A magnet rotor needs an end stop at each end of its core, from which metal can also be removed to balance it. Datum: the core's end face and the axis, in mm.

- Seat on the shaft: 15.54 across, 3.5 long, next to the core's end face. The part is pressed on and must stay put at 8,000 rpm without a key.
- The core's ribs reach 22 across; the four magnets' crowns reach 23.6 and must not slide out endways.
- A glass band is wound over the magnets and continues 2 beyond the core on to this part, so it needs a level support there.
- The stator's bore is 25, and the band adds 0.3 to the radius.
- It must not short the magnets' flux at their ends.
- 4,000 a year.

Steel here would lead flux from one magnet's end to the next, so the ring is brass. C360 also turns quickly from bar and drills cleanly at the balancing machine.

The outside is 23.6 mm, level with the magnet crowns, so the band runs on without a step. With the band it reaches 24.2 in the 25 mm bore. The ring is 3 mm long: 2 mm lie under the band and 1 mm stays bare. Its end face is 4 mm wide and open for balance holes.

The bore of 15.5 mm on a 15.54 seat gives 0.04 mm of press fit. The edge that goes on first has a 0.3 mm chamfer in the bore, which starts the press and clears the corner at the core. Pressed home against the core, the ring closes the magnet seats.

CAD program (FreeCAD, mm):

```python
"""Balance ring. Z = 0 is its bare end face; the face at Z = 3, with the chamfers, bears on the core."""

import FreeCAD as App
import Part
from FreeCAD import Vector

BREAK = 0.3  # broken edges
CORE_AF = 16
MAGNET_T = 3.8
ROTOR_D = CORE_AF + 2 * MAGNET_T
RING_T = 3
RING_SEAT = 15.5


def section(points):
    """Half a section through (radius, height) points, to revolve about Z."""
    corners = [Vector(r, 0, z) for r, z in points]
    return Part.Face(Part.makePolygon(corners + corners[:1]))


RING_R = RING_SEAT / 2
RING_BORE = [(RING_R + BREAK, RING_T), (RING_R, RING_T - BREAK), (RING_R, 0)]

plate = section(
    [*RING_BORE, (ROTOR_D / 2, 0), (ROTOR_D / 2, RING_T - BREAK), (ROTOR_D / 2 - BREAK, RING_T)]
).revolve(Vector(0, 0, 0), Vector(0, 0, 1), 360)

result = plate
Part.show(result)
```
